Three of the joints in each robot arm have the same front rotor bearing, 40 x 52 x 7 mm. It sits flush in an aluminium hub of 72 mm outside diameter, against a shoulder at the back. Something must keep its outer ring from coming out at the front.

The outer ring's face runs from 48.2 to 52 mm in diameter. Inside it a sleeve of 43.5 mm turns with the shaft at up to 3,250 rpm. In the tightest joint, a turning gear component passes 8 mm in front of the hub's face. A spring pushes the bearing forward with 100 N; allow 500 N with thrust from the gear. The hub's face can be drilled and tapped. The space is greased and closed. 300 a year.

A flat ring screwed to the hub does it. Its 48.5 mm bore laps 1.75 mm over the bearing's outer ring, stays off the inner ring and clears the turning sleeve by 2.5 mm all round. Outside it matches the hub at 72 mm.

Four M3 screws sit on a 62 mm circle, midway across the hub's rim. At 500 N each takes 125 N, very little for M3.

Height is the tight dimension. The plate is 3 mm and the cap heads stand another 3 mm, so 2 mm remains before the gear. Countersunk heads would save height, but add an operation. In 6061 the ring is simply laser-cut with its four 3.4 mm holes and tumbled; the hub's flat face locates it, so nothing needs turning.

CAD program (CadQuery, mm):

```python
"""Large bearing plate."""

import cadquery as cq


class Core:
    """What lies round the rotor shaft."""

    def __init__(self, bearing, hub):
        self.bearing = bearing  # bore, outside, width
        self.hub = hub  # round the front bearing


BIG_CORE = Core((40, 52, 7), 72)
PLATE_T = 3
CLEAR = {3: 3.4, 4: 4.5, 5: 5.5, 6: 6.6, 8: 9, 12: 13.5}


def shoulder_bore(c):
    """Beside a rotor bearing: it meets the outer ring only."""
    return c.bearing[1] - 3.5


def plate_circle(c):
    return (c.hub + c.bearing[1]) / 2


c = BIG_CORE

result = (
    cq.Workplane("XY")
    .circle(c.hub / 2)
    .circle(shoulder_bore(c) / 2)
    .extrude(PLATE_T)
    .faces(">Z")
    .workplane(origin=(0, 0, PLATE_T))
    .polarArray(plate_circle(c) / 2, 45, 360, 4)
    .hole(CLEAR[3])
)
```
